In each leg of a walking toy a flat steel rod swings and slides on a fixed pin. This is the pin. Measure from the outer face of the hanger that carries it.

- The hanger is 0.5 mm steel with a 1.6 mm hole, open to tools on both sides during fitting.
- The rod is 0.8 mm thick. Its slot is 2.1 mm wide and 5 mm long. It slides 2.4 mm and rocks, about twice a second, and must stay on the pin without being clamped.
- Hanger, pin and rod later pass together through a window. This leaves 2.3 mm outside the hanger's outer face and 0.7 mm behind its inner face.
- In use the rod presses sideways with 1 to 2 N; in a fall, with about 60 N.
- Oiled once, never serviced.
- Every toy has two, so 40,000 are needed yearly.

Pin, spacer and retaining head can all be one shoulder rivet. I head it cold from brass C260, which spreads easily when riveted and runs well against the steel rod.

The running part is 2 mm thick, for 0.1 mm of play in the slot, and 1.1 mm long. That leaves the rod 0.15 mm free on each side, however hard the rivet is set, because the shoulder stops on the hanger. The head is 3.6 mm across and covers the slot by 0.75 mm on each side. At 0.6 mm thick it brings the pin to 1.7 mm outside the hanger, within the window.

The 1.5 mm tail is spread to 2.6 mm behind the hanger and stands out 0.5 mm there.

In a fall the 60 N acts 0.55 mm from the hanger. On the tail that makes 60 × 0.55/0.33 = 100 MPa, which headed brass bears.

CAD program (build123d, mm):

```python
"""Guide stud. Shoulder rivet, its shoulder on z = 0."""

from build123d import *

steel = 0.5  # thickness of the hanger, and height of the spread tail
stud_d = 2.0
stud_tail = 1.5
stud_head = 3.6
stud_head_h = 0.6
stud_play = 0.15
rod_t = 0.8
UP = (Align.CENTER, Align.CENTER, Align.MIN)


def turned(steps, start):
    """Round lengths (diameter, length) one after the other along z."""
    for d, length in steps:
        with Locations((0, 0, start)):
            Cylinder(d / 2, length, align=UP)
        start += length


def rivet_tail(shut):
    """What stands out of a plate: a head once it is riveted, and before that the same metal as a plain tail."""
    d = stud_head - 1
    return (d, steel) if shut else (stud_tail, steel * (d / stud_tail) ** 2)


shut = True

tail = rivet_tail(shut)
with BuildPart() as stud:
    turned([tail, (stud_tail, steel), (stud_d, rod_t + 2 * stud_play), (stud_head, stud_head_h)], -steel - tail[1])

result = stud.part
```
